In a spring-thrown switch, a two-link toggle turns the contact bar. This is the link between the knee and the bar.

Its two pins are 26 mm apart: a 6 mm pin at the knee and a 5 mm pin at the bar. It must turn freely on both, with little play, as lost motion comes off the contacts' pressure. On each side it runs between other parts, with 5.4 mm of room at the tightest place. The joints are greased.

The worst load comes when someone forces a welded contact open by hand: about 1,400 N of pull along the link.

With 5.4 mm of room the link can be 5 mm thick, which leaves 0.4 for grease and free running. The full thickness also spreads the load on the pins: 1,400 / (5 x 5) = 56 MPa at the smaller one.

The shape is a plain slot outline, 12 mm wide with round ends about both pins. The weakest section is beside the larger bore: (12 − 6.1) x 5 = 29.5 mm², so 1,400 N gives 47 MPa. Mild steel S235 is ample.

The outline is laser-cut, but a laser edge is too rough and tapered for a bearing, so both bores are drilled and finished to 6.1 and 5.1 mm. That 0.1 mm of play on each pin keeps lost motion small. Zinc plating protects it.

The part in build123d (millimetres):

```python
"""Lower link."""

from build123d import *

RUN = 0.1
DOWEL_D = 5
SPRING_PIN_D = 6
LOWER_L = 26
LOWER_T = 5


def holes(d, *places):
    with Locations(*places):
        Circle(d / 2, mode=Mode.SUBTRACT)


LOWER_HOLES = {0: SPRING_PIN_D + RUN, LOWER_L: DOWEL_D + RUN}
t = LOWER_T
reamed = LOWER_HOLES

with BuildPart() as link:
    with BuildSketch():
        with Locations((max(reamed) / 2, 0)):
            SlotCenterToCenter(max(reamed), 12)
        for x, d in reamed.items():
            holes(d, (x, 0))
    extrude(amount=t / 2, both=True)

result = link.part
```
